On a robot's turret, a 28 mm cable harness and a 15 mm welding cable rise side by side out of a round mouth on the axis of swing and must be held where they turn level and leave for the arm. A milled pad, the datum for height, has two M5 threads 49 mm from the axis and 16 mm apart; the mouth's rim stands 12 mm above it and its outside reaches 34 mm from the axis. The cables are to be tied down about 90 mm from the axis, with their undersides some 75 mm above the pad, running straight outward. The swinging loops tug with up to 30 N, and spatter falls on everything. 400 a year.

This is a small stand for two cables, so one bent strip of 2 mm DC01 does it, laser-cut and powder-coated.

The strip is 45 mm wide, because the cables side by side take 28 + 15 = 43 mm. Its foot begins 42 mm from the axis, 8 mm clear of the mouth, and has two 5.5 mm holes. From there it climbs steeply to a level tab 74 mm above the pad, which reaches from 82 to 100 mm. The harness's centre then has 74 + 14 − 12 = 76 mm of height in which to turn from upright to level; a lower tab would bend it more tightly.

A cable tie goes round tab and cables together, so the tab needs no slots. But on a plain tab, with two bends, only friction would keep the tie from sliding off the open end, 5.6 mm beyond it, and the swinging cables would chafe on that end's square edge. So a third bend turns the end down at 100 mm into a lip 10 mm high, with an inner radius of 2 mm: the lip stops the tie, and the cables bear on a radius of 4 mm. The weakest section is at the screw holes, with 34 mm of width left. A slanting tug at the harness's centre has a lever of 98 mm there: 30 N × 98 mm / 22.7 mm³ = 130 MPa. That is only just below the 140 MPa at which the softest DC01 begins to yield.

The part in build123d (millimetres):

```python
"""Harness rest. The harness and the welding cable are tied to it where they leave the turret's axis of swing."""

import math
from collections import namedtuple
from build123d import *

LEAD_IN = 0.5  # chamfer at the mouth of a seat
DRILL_POINT = 140
PITCH = {3: 0.5, 4: 0.7, 5: 0.8, 6: 1, 8: 1.25, 10: 1.5, 12: 1.75, 16: 2}
CLEARANCE = {3: 3.4, 4: 4.5, 5: 5.5, 6: 6.6, 8: 9, 10: 11, 12: 13.5, 16: 18}
COUNTERBORE = {3: 6.5, 4: 8, 5: 10, 6: 11, 8: 15, 10: 18, 12: 20, 16: 28}
CUT = Mode.SUBTRACT


def front(y, x=0, z=0):
    """A face that looks along -y; a spot on it is (x, z)."""
    return Plane((x, y, z), x_dir=(1, 0, 0), z_dir=(0, -1, 0))


def top(z, x=0, y=0):
    """A face that looks up; a spot on it is (x, y)."""
    return Plane((x, y, z), x_dir=(1, 0, 0), z_dir=(0, 0, 1))


def polar(r, angle):
    return r * math.cos(math.radians(angle)), r * math.sin(math.radians(angle))


def outline(corners, plane=Plane.XY, inset=0.0):
    """A sketch through corners (u, v) or (u, v, radius) on a plane, drawn in by inset."""
    points = [Vector(c[0], c[1]) for c in corners]
    turning = math.copysign(1, sum(a.cross(b).Z for a, b in zip(points, points[1:] + points[:1])))
    bends = []
    for k, here in enumerate(points):
        into, out = (here - points[k - 1]).normalized(), (points[(k + 1) % len(points)] - here).normalized()
        half = math.atan2(into.cross(out).Z, into.dot(out)) / 2
        inward = Vector(-into.Y - out.Y, into.X + out.X).normalized()
        here = here + inward * (turning * inset / math.cos(half))
        r = corners[k][2] if len(corners[k]) > 2 else 0
        r = r and max(r - inset * turning * math.copysign(1, half), min(r, 3))
        reach = r * abs(math.tan(half))
        bends.append((here - into * reach, here + inward * math.copysign(r / math.cos(half) - r, half), here + out * reach))
    edges = []
    for (start, middle, end), following in zip(bends, bends[1:] + bends[:1]):
        if (end - start).length > 1e-6:
            edges.append(Edge.make_three_point_arc(start, middle, end))
        if (following[0] - end).length > 1e-6:
            edges.append(Edge.make_line(end, following[0]))
    face = Face(Wire(edges))
    return plane * (face if face.normal_at().Z > 0 else -face)


def lathed(profile, plane=Plane.XY):
    """A profile of (diameter, z) or (diameter, z, radius), revolved about the plane's normal."""
    with BuildPart() as turned:
        revolve(outline([(p[0] / 2, *p[1:]) for p in profile], Plane.XZ), Axis.Z)
    return turned.part.moved(Location(plane))


Holes = namedtuple("Holes", "plane spots d depth thread length pitch sunk_d sunk reamed through", defaults=(0, 0, 0, 0, 0, False, False))
Seat = namedtuple("Seat", "plane d depth fit", defaults=(False,))
Notch = namedtuple("Notch", "plane length depth width")  # milled from a plane's origin along its x, with round ends


def tapped(plane, spots, size, length, through=False, pitch=0):
    """Threads of a full length; a blind one is drilled three pitches deeper."""
    pitch = pitch or PITCH[size]
    return Holes(plane, spots, round((size - pitch) * 20) / 20, length + (0 if through else 3 * pitch), size, length, pitch, through=through)


def passing(plane, spots, size, depth, sunk=0):
    """Clearance holes through a wall, counterbored by sunk."""
    return Holes(plane, spots, CLEARANCE[size], depth, sunk_d=COUNTERBORE[size] * bool(sunk), sunk=sunk, through=True)


def places(holes):
    return [Location(holes.plane) * Pos(u, v) for u, v in holes.spots]


def machined(*features):
    """What the drills, taps, slot mills and boring tools take out."""
    solids = []
    for f in features:
        if isinstance(f, Seat):
            mouth = [(f.d + 2 * LEAD_IN, 0), (f.d, -LEAD_IN)] if f.fit else [(f.d, 0)]
            solids.append(lathed([(0, 0), *mouth, (f.d, -f.depth), (0, -f.depth)], f.plane))
            continue
        if isinstance(f, Notch):
            with BuildSketch(f.plane) as slot:
                SlotCenterPoint((f.length / 2, 0), (0, 0), f.width)
            solids.append(Solid.extrude(slot.sketch.face(), f.plane.z_dir * -f.depth))
            continue
        steps = [(f.thread, 0), (f.thread, -f.length)] if f.thread else [(f.sunk_d, 0), (f.sunk_d, -f.sunk), (f.d, -f.sunk)] if f.sunk else [(f.d, 0)]
        if f.thread and not f.through:
            steps.append((f.d, -f.length))
        if not (f.thread and f.through):
            steps.append((f.d, -f.depth))
        point = 0 if f.through else f.d / 2 / math.tan(math.radians(DRILL_POINT / 2))
        bit = lathed([(0, 0), *steps, (0, -f.depth - point)])
        solids += [bit.moved(place) for place in places(f)]
    return solids


def strip(path, thickness, radius, plane):
    """The section of a bent sheet: path runs along one face, and the metal lies to its left."""
    points = [Vector(*p) for p in path]
    ways = [(b - a).normalized() for a, b in zip(points, points[1:])]
    near, far = [], []
    for here, into, out in zip(points, ways[:1] + ways, ways + ways[-1:]):
        turn = math.atan2(into.cross(out).Z, into.dot(out))
        across = here + Vector(-into.Y - out.Y, into.X + out.X).normalized() * (thickness / math.cos(turn / 2))
        bent = abs(turn) > 1e-6
        near.append((here.X, here.Y, bent * (radius + thickness * (turn > 0))))
        far.append((across.X, across.Y, bent * (radius + thickness * (turn < 0))))
    return outline(near + far[::-1], plane)


PLATEAU_TOP = 414
GUIDE_FACE = top(PLATEAU_TOP - 3)
HARNESS_PAD = Plane(GUIDE_FACE.origin, x_dir=(*polar(1, 140), 0), z_dir=(0, 0, 1))  # its x is the way that the harness takes
HARNESS_THREADS = tapped(HARNESS_PAD, [(49, -8), (49, 8)], 5, 8)
REST, REST_HALF, REST_Z, REST_TIE = 2, 22.5, 74, 92  # thickness, half width, height, and where the tie lies
REST_END, REST_LIP = REST_TIE + 8, 10  # the tab's end is turned down there, by the last, to stop the tie and give the cables a round edge

with BuildPart() as rest:
    extrude(strip([(42, 0), (60, 0), (REST_TIE - 10, REST_Z - REST), (REST_END - REST, REST_Z - REST), (REST_END - REST, REST_Z - REST_LIP)], REST, REST, front(REST_HALF)), 2 * REST_HALF)
    add(machined(passing(top(REST), HARNESS_THREADS.spots, 5, REST)), mode=CUT)

result = rest.part
```
